The robot's cables rise through the middle of its swivel joint, which is full of grease. We need a fixed guard between the two.

Heights are from the underside of the base's deck, upward.
- The deck has a 100.1 mm bore from 0 to 32, with a 30° lead-in at the bottom, and four M6 threads in its underside on a 120 mm circle.
- Above it a hollow gear shaft of 104 mm bore turns round the guard.
- A 100 × 120 × 12 lip seal in the turntable sits from 206 to 218 and turns with it, ±180° at 105°/s.

Two bundles, 25 and 17 mm thick, twist inside. Bought nylon bushings for a 90 mm bore protect them at both ends. The guard goes in from below, after the seal is fitted. Grease must not leak down past the deck. Yearly need: 1,000.

One turned piece does the whole job: a tube with a flange at its lower end. The bushings set the bore at 90 mm and the seal sets the outside at 100, so the wall is 5 mm. That leaves 2 mm all round inside the gear shaft.

The flange is 136 mm across and 8 thick, and takes four M6 screws from below. An O-ring groove 12 mm above it lies inside the deck's bore, where a 2 mm cord is squeezed by a fifth. That stops the grease at the bottom.

At the top the tube runs to 228 mm, 10 past the seal. Its last 6.5 mm taper at 25°, so the tube opens the lip on its way up and does not fold it. The full diameter reaches 3.5 mm past the seal.

C45 is turned from thick-walled tube, which saves boring out a solid bar. The outside is hard-chromed because the lip rubs on it.

The part in FreeCAD (millimetres):

```python
"""Cable tube."""

import math
import FreeCAD as App
import Part
from FreeCAD import Vector

UP = Vector(0, 0, 1)
CLEARANCE = {3: 3.4, 4: 4.5, 5: 5.5, 6: 6.6, 8: 9, 10: 11, 12: 13.5, 14: 15.5, 20: 22}


def polar(radius, angle):
    return radius * math.cos(math.radians(angle)), radius * math.sin(math.radians(angle))


def ring(circle, count):
    return [polar(circle / 2, (k + 0.5) * 360 / count) for k in range(count)]


LEAD_IN = 0.5
PLAY = 0.04
THIN_WIDTH = 2.65
THIN_DEPTH = 1.6
TUBE_SEAL = (100, 120, 12)
TUBE_BORE = TUBE_SEAL[0] + 0.1
TUBE_GROOVE = (TUBE_BORE - 2 * THIN_DEPTH, 12, 12 + THIN_WIDTH)

flange_r = 136 / 2
tube_r = (TUBE_SEAL[0] - PLAY) / 2
groove_r = TUBE_GROOVE[0] / 2
bore_r = 90 / 2
bottom, top = -8, 228
taper_drop, taper_run = 3, 6.5  # a taper slopes by 25 degrees

# (radius, z) corners
corners = [
    # flange
    (flange_r - LEAD_IN, bottom),
    (flange_r, bottom + LEAD_IN),
    (flange_r, -LEAD_IN),
    (flange_r - LEAD_IN, 0),
    # tube, with its seal groove
    (tube_r, 0),
    (tube_r, TUBE_GROOVE[1] - LEAD_IN),
    (tube_r - LEAD_IN, TUBE_GROOVE[1]),
    (groove_r, TUBE_GROOVE[1]),
    (groove_r, TUBE_GROOVE[2]),
    (tube_r - LEAD_IN, TUBE_GROOVE[2]),
    (tube_r, TUBE_GROOVE[2] + LEAD_IN),
    (tube_r, top - taper_run),
    (tube_r - taper_drop, top),
    # bore, chamfered at the piece's ends
    (bore_r + LEAD_IN, top),
    (bore_r, top - LEAD_IN),
    (bore_r, bottom + LEAD_IN),
    (bore_r + LEAD_IN, bottom),
]
points = [Vector(r, 0, z) for r, z in corners]
profile = Part.Face(Part.makePolygon(points + points[:1]))
tube = profile.revolve(Vector(0, 0, 0), UP, 360)

# screw holes
holes = [Part.makeCylinder(CLEARANCE[6] / 2, 10, Vector(x, y, bottom - 1), UP) for x, y in ring(120, 4)]

result = tube.cut(holes)
Part.show(result)
```
